The lid of a linear stage keeps falling crumbs and screws off its rails while a carriage runs beneath it. Datum: centreline y 0, machine bed z 0; mm.

- End caps stand 536 apart; allow 0.5 of play. Each holds the lid with two M4 × 25 screws at y ±109.5, z 93.5. Those in the motor cap reach 15 deep and pull the lid tight against it. Those in the far cap must bottom in the lid's threads at 17 deep, which keeps their heads 0.5 off their seats and lets the lid slide.
- A flat payload plate passes above at z 106.
- Under the lid run the carriage's deck, z 97 out to y ±93, and two rollers with tops at z 100.5, y ±50. They may support the lid when someone leans on it, but must not touch it otherwise.
- The carriage's necks pass out sideways, top z 85; their webs rise outside from y ±126.
- On each side a 5 × 2 magnet strip lies with its upper edge at z 91.5 and its face at y ±124.5.
- 300 a year.

There is little height to use: rollers reach z 100.5 and the payload runs at z 106. The lid's crown is 3 mm thick, from z 101.5 to 104.5, which leaves 1 mm above the rollers and 1.5 mm below the payload. A person leaning over the carriage closes the 1 mm and the rollers take the load.

The shape is constant along its length, so it is extruded in 6063-T6 and sawn to 535.5 mm. The crown curves down at both sides to a lip that ends at z 86.5, 1.5 mm above the necks. Each lip steps in by 2 mm to seat its magnet flush.

A solid boss 9 mm wide inside each shoulder takes the M4 threads, 17 mm deep. It ends at z 89, so the necks pass 4 mm beneath it. Drilling and tapping the ends is the only machining.

The model, in build123d:

```python
"""Top cover."""

from collections import namedtuple
from build123d import *

LENGTH, SIDE = 536, 124.5  # between the caps; half the width
END = LENGTH / 2
COVER_Z, COVER_WALL = 104.5, 3
COVER_SCREW = (109.5, 93.5)
END_PLAY = 0.5  # the covers are tight on the motor cap; their far screws bottom, and slide in close holes
COVER_END = END - END_PLAY / 2
STRIP_W, STRIP_Z = 26, 78.5
STRIP_HIGH = STRIP_Z + STRIP_W / 2
MAGNET_W, MAGNET_T = 5, 2
X = Vector(1, 0, 0)
BOTH = (-1, 1)
UP = (Align.CENTER, Align.CENTER, Align.MIN)
Holes = namedtuple("Holes", "at along d depth pitch", defaults=[0])  # with a pitch: tapped to that depth


def core(holes):
    """The drilling under a thread."""
    return holes._replace(d=round(holes.d - holes.pitch, 1), depth=holes.depth + 3 * holes.pitch, pitch=0)


COVER_TAPS = [Holes([(s * COVER_END, t * COVER_SCREW[0], COVER_SCREW[1]) for t in BOTH], X * -s, 4, 17, 0.7) for s in BOTH]


def drill(*groups):
    for holes in groups:
        with Locations(*[Plane(Vector(p), z_dir=holes.along) for p in holes.at]):
            Cylinder(holes.d / 2, holes.depth, align=UP, mode=Mode.SUBTRACT)
        if holes.pitch:
            drill(core(holes))


def mirrored(half):
    return half + [(-u, *rest) for u, *rest in reversed(half)]


def outline(corners):
    """A face through corners (u, v) or (u, v, radius)."""
    with BuildSketch() as sketch:
        with BuildLine():
            Polyline([c[:2] for c in corners], close=True)
        make_face()
        for u, v, radius in (c for c in corners if len(c) == 3):
            fillet(sketch.vertices().sort_by_distance((u, v))[0], radius)
    return sketch.sketch


def top_cover_section():
    back, lip = SIDE - MAGNET_T, STRIP_HIGH - MAGNET_W
    return outline(mirrored([
        (90, COVER_Z, 40), (SIDE, 93.5, 1.2), (SIDE, STRIP_HIGH, 0.4), (back, STRIP_HIGH), (back, lip, 0.5),
        (back - COVER_WALL, lip, 0.5), (back - COVER_WALL, 92, 1), (114, 93.7, 1), (114, 89, 1.2), (105, 89, 1.2),
        (105, 96.5, 2), (89.5, COVER_Z - COVER_WALL, 37)]))


with BuildPart() as cover:
    extrude(Plane.YZ * top_cover_section(), COVER_END, both=True)
    drill(*COVER_TAPS)

result = cover.part
```
